In a carbon transmitter, the diaphragm's movement must reach the front carbon disc, inside a sealed cell of granules. This part links them and carries the current.

Datum: the inner face of the thin mica washer that closes the cell.
- Inside: a copper-backed carbon disc, 13 mm across and 1.5 mm thick, to be soldered on with its front 3.5 mm from the datum. The cell's bore is 16 mm, and nothing moving may touch it.
- The mica is 0.05 mm thick with a 3.1 mm hole. It must be centred and clamped, and stay free to flex beyond 7 mm diameter.
- Outside, in order: a 0.5 mm washer, an M3 nut of 2.4 mm, the 0.5 mm diaphragm and a second such nut.
- The first nut is tightened before the stud goes into the cell, the second when the inside can no longer be reached.

800 a year.

The part is turned in one piece from free-cutting brass, which conducts well and takes solder. Its head is 15 mm across, 0.5 mm a side clear of the bore. A recess 13.1 mm wide and 0.5 mm deep centres the carbon disc for soldering. Head and hub together are 2.5 mm thick, which puts the carbon's front at the 3.5 mm asked.

The hub, 7 mm across and 1 mm thick, holds the mica off the head, so that only its middle is clamped and the rest can flex. A plain 3 mm pilot, 0.4 mm long, centres the mica's hole; then come a 2.3 mm relief and the M3 thread.

The stack outside is 5.85 mm high, so the stud stands 7 mm out. In the remaining 1.15 mm there is a screwdriver slot, 0.5 mm wide and 1 mm deep. It holds the stud while the nuts are tightened, so the mica isn't twisted.

The part in CadQuery (millimetres):

```python
"""Electrode stud."""

import cadquery as cq

register = 0.1
electrode_d = 13
electrode_sunk = 0.5
stud_head = (15, 1.5)
stud_hub = (7, 1)
stud_l, stud_pilot, stud_relief, stud_slot = 7, 0.4, 1.3, (0.5, 1)  # a screwdriver in the slot holds it while its nuts are tightened
stud_back = stud_hub[1] + stud_head[1]

stud = (
    cq.Workplane("XY", origin=(0, 0, -stud_back))
    .circle(stud_head[0] / 2).extrude(stud_head[1])
    .faces(">Z").workplane().circle(stud_hub[0] / 2).extrude(stud_hub[1])
    .faces(">Z").workplane().circle(3 / 2).extrude(stud_pilot)
    .faces(">Z").workplane().circle(2.3 / 2).extrude(stud_relief - stud_pilot)
    .faces(">Z").workplane().circle(3 / 2).extrude(stud_l - stud_relief)
    .faces(">Z").edges().chamfer(0.4)
    .faces("<Z").workplane().circle((electrode_d + register) / 2).cutBlind(-electrode_sunk)
    .faces(">Z").workplane().rect(4, stud_slot[0]).cutBlind(-stud_slot[1])
)

result = stud
```
